- Bottom of a press's round oil tank, which stands on a steel valve block. Datum: the tank's axis and the block's top face.
- Tank wall: tube of 152.6 mm bore, whose lower end stands 5 mm above the block. The joint must be oil-tight.
- Two M8 screws come up through the block and reach 11 mm above its face, 25 mm to the right of the axis and 45 mm in front and behind. They carry the full tank, about 12 kg, and must not open a leak.
- A suction strainer with a 12 mm stem rises from the block 60 mm to the right and 26 mm in front.
- An O-ring, 18 mm outside, lies in the block round that stem and seals against the floor.
- Oil without pressure. 500 a year.

The screws decide the thickness. Each needs thread for its 11 mm and a closed end, so the tapped holes have 13 mm of M8 thread and a 15.5 mm drilling. In a 20 mm plate 4.5 mm stay solid above the drilling's full diameter and 2.5 mm above the mark of the drill's point, and no screw can leak.

The disc is 152.2 mm in diameter and slips into the tube with 0.2 mm all round. As the tube ends 5 mm above the block, the weld lies in the step between tube end and disc and stays clear of the seating face.

A 13 mm through hole lets the strainer's 12 mm stem pass. It is smaller than the O-ring, so the ring has flat steel to seal on, and 4 mm remain between hole and rim.

S355 welds readily to the tube. The disc is laser cut; its holes are drilled, since they are narrower than the plate is thick. Paint follows welding.

The model, in CadQuery:

```python
"""Tank floor."""

import cadquery as cq

SUCTION_Y = -26
RELIEF_X = 0
TANK_X = -60
TANK_D = 159
TANK_WALL = 3.2
TANK_FLOOR = 20
TANK_SCREWS = [(-35, -45), (-35, 45)]

screws = [(x - TANK_X, y) for x, y in TANK_SCREWS]

result = (
    cq.Workplane("XY")
    .circle(TANK_D / 2 - TANK_WALL - 0.2)
    .extrude(TANK_FLOOR)
    .pushPoints(screws)
    .circle(8 / 2)
    .cutBlind(13)
    .pushPoints(screws)
    .circle(6.8 / 2)
    .cutBlind(15.5)
    .pushPoints([(RELIEF_X - TANK_X, SUCTION_Y)])
    .circle(13 / 2)
    .cutBlind(TANK_FLOOR)
)
```
